This is the diagonal stay between a press's upright and its foot. Four are used in each press, so 12,000 a year.

Take the upper bolt's centre as datum. The lower bolt is 197 mm out and 258 mm down. Both are M10, tightened to 45 N m, and both seating faces lie in one plane. The foot has a floor flange that sticks out under the stay; its top is 21 mm below the lower bolt's centre, and the stay must not touch it.

A hard pull on the pump handle rocks the upright. The stay then sees up to 2.7 kN of tension if the opposite one has gone slack. The fitter has to set the upright plumb on site, and needs at least 1 mm of adjustment either way along the stay. Workshops are damp.

With both seats in one plane the stay can be a flat strip, and 12,000 a year pays for a die. I use S235 sheet, 3.04 mm thick and 30 mm wide, powder coated.

The bolts are 324.6 mm apart. Across a hole, 19 x 3.04 mm remains, so 2.7 kN gives 47 MPa.

The upper end has a round 11 mm hole. The lower has a slot 28 mm long for the adjustment. Friction holds the slot: 45 N m clamps an M10 bolt with roughly 22 kN, which resists about 3.4 kN at a friction of 0.15. A bare bolt head would not keep that grip: it bears on only about 24 mm² beside the slot, at over 900 MPa, and sinks into the S235. So I put a thick washer, 10.5 x 25 x 4 mm, between head and slot; it spreads the load over about 225 mm², at 100 MPa. An M10 x 25 bolt still reaches right through its nut.

A square lower end would reach about 25 mm below the bolt and foul the floor flange. Corners of 13 mm radius bring that to just under 20 mm, which clears it by 1.2 mm with the bolt in mid-slot. From there the stay can slide 1.5 mm towards the floor and 9 mm away from it. At least 6 mm of metal stays round the slot, about twice the sheet's thickness, so the die can pierce it cleanly.

CAD program (FreeCAD, mm):

```python
"""Brace. The origin lies midway between the two bolts' centres, not at the upper bolt; the upper end points to -y, the slotted lower end to +y."""

import math
import FreeCAD as App
import Part
from FreeCAD import Vector

M10_HOLE = 11
FOOT_BOLT_Y, FOOT_BOLT_Z, BRACE_Y, BRACE_Z = 21, 25, 218, 283
BRACE_W, BRACE_T, BRACE_END, BRACE_R, BRACE_TOE, BRACE_TOE_R, BRACE_SLOT = 30, 3.04, 14, 3, 20, 13, 28
BRACE_SPAN = math.hypot(BRACE_Y - FOOT_BOLT_Y, BRACE_Z - FOOT_BOLT_Z)

brace = Part.makeBox(BRACE_W, BRACE_END + BRACE_SPAN + BRACE_TOE, BRACE_T,
                     Vector(-BRACE_W / 2, -BRACE_SPAN / 2 - BRACE_END, 0))
corners = [e for e in brace.Edges if e.BoundBox.ZLength > BRACE_T / 2 and e.CenterOfMass.y < 0]
brace = brace.makeFillet(BRACE_R, corners)
corners = [e for e in brace.Edges if e.BoundBox.ZLength > BRACE_T / 2 and e.CenterOfMass.y > 0]
brace = brace.makeFillet(BRACE_TOE_R, corners)

hole = Part.makeCylinder(M10_HOLE / 2, BRACE_T, Vector(0, -BRACE_SPAN / 2, 0))

# the slot lets the post be set plumb; a thick washer, 10.5 x 25 x 4, goes between it and the bolt's head
r = M10_HOLE / 2
y0 = BRACE_SPAN / 2 - BRACE_SLOT / 2
y1 = BRACE_SPAN / 2 + BRACE_SLOT / 2
slot_wire = Part.Wire([
    Part.LineSegment(Vector(r, y0 + r, 0), Vector(r, y1 - r, 0)).toShape(),
    Part.Arc(Vector(r, y1 - r, 0), Vector(0, y1, 0), Vector(-r, y1 - r, 0)).toShape(),
    Part.LineSegment(Vector(-r, y1 - r, 0), Vector(-r, y0 + r, 0)).toShape(),
    Part.Arc(Vector(-r, y0 + r, 0), Vector(0, y0, 0), Vector(r, y0 + r, 0)).toShape(),
])
slot = Part.Face(slot_wire).extrude(Vector(0, 0, BRACE_T))

result = brace.cut(hole).cut(slot)
Part.show(result)
```
